A drone's two-stroke engine stands on four rubber mounts. This part joins the crankcase to them.

Datum: crank axis, x along the cylinders, y across; z = 0 at the crankcase's flat underside.

- Crankcase: 88 × 86 mm, with M6 threads, 13 mm deep, at (±36, ±36). A 44 mm boss stands 7 mm down from its middle.
- Mounts: at (±42, ±57). Each is two halves, 24 mm across, with 16 mm necks that meet inside a 5 mm thickness.
- On one side the cylinder's fins start at x = 57 and dip 9 to 12 mm below z = 0, within y = ±33.
- Thrust 430 N along the crank axis, torque 16 N m about it.
- Heat, petrol and vibration.
- 300 a year.

The mounts fix the thickness at 5 mm, and everything else lies in one plane. The part is laser-cut from 5052 and needs no milling.

It bolts under the case through four 6.6 mm holes. Four ears, 30 mm wide, reach out to the mounts and leave 7 mm round each 16 mm hole. Each mount takes about 108 N of thrust, 15 mm out from the ear's root. On a 30 × 5 mm section that is 108 × 15 / 125 = 13 MPa.

The middle hole is 50 mm, which clears the boss by 3 mm all round. Between the ears the sides are cut back to x = ±45, so the low cylinder's fins pass. Only one side needs it, but cutting both lets the plate go on either way round.

CAD program (FreeCAD, mm):

```python
"""Engine plate. Here z = 0 is the plate's own underside, 5 mm below the crankcase's."""

import FreeCAD as App
import Part
from FreeCAD import Vector

CLEAR = {3: 3.4, 4: 4.5, 5: 5.5, 6: 6.6, 8: 9.0}
CASE_X = 44
CASE_Y = 43
NOSE_R = 25
MOUNT_SCREW = 36
ISOLATOR = (42, 57)
ISOLATOR_NECK_D = 16
ENGINE_PLATE_T = 5
EAR_R = 15
Z = Vector(0, 0, 1)


def corners(x, y):
    return [(x, y), (-x, y), (-x, -y), (x, -y)]


def slot(x, y, r):
    """An upright slot at x, with its end centres at y and -y."""
    wire = Part.Wire([
        Part.LineSegment(Vector(x + r, -y, 0), Vector(x + r, y, 0)).toShape(),
        Part.Arc(Vector(x + r, y, 0), Vector(x, y + r, 0), Vector(x - r, y, 0)).toShape(),
        Part.LineSegment(Vector(x - r, y, 0), Vector(x - r, -y, 0)).toShape(),
        Part.Arc(Vector(x - r, -y, 0), Vector(x, -y - r, 0), Vector(x + r, -y, 0)).toShape(),
    ])
    return Part.Face(wire).extrude(Z * ENGINE_PLATE_T)


def inside_corners(shape):
    """The re-entrant corners of an outline, where a cutter leaves its radius."""
    x, y = ISOLATOR[0] - EAR_R, CASE_Y - 1
    return [e for e in shape.Edges
            if abs(abs(e.CenterOfMass.x) - x) < 0.01 and abs(abs(e.CenterOfMass.y) - y) < 0.01]


outline = Part.makeBox(2 * CASE_X, 2 * CASE_Y - 2, ENGINE_PLATE_T, Vector(-CASE_X, 1 - CASE_Y, 0))
outline = outline.multiFuse([slot(side * ISOLATOR[0], ISOLATOR[1], EAR_R) for side in (-1, 1)])
outline = outline.removeSplitter()
for side in (-1, 1):
    outline = outline.cut(slot(side * (ISOLATOR[0] + EAR_R), 22, 12))  # clears the lower cylinder's fins
outline = outline.removeSplitter()
outline = outline.makeFillet(3, inside_corners(outline))

holes = [Part.makeCylinder(NOSE_R, ENGINE_PLATE_T)]
for x, y in corners(*ISOLATOR):
    holes.append(Part.makeCylinder(ISOLATOR_NECK_D / 2, ENGINE_PLATE_T, Vector(x, y, 0)))
for x, y in corners(MOUNT_SCREW, MOUNT_SCREW):
    holes.append(Part.makeCylinder(CLEAR[6] / 2, ENGINE_PLATE_T, Vector(x, y, 0)))

result = outline.cut(holes)
Part.show(result)
```
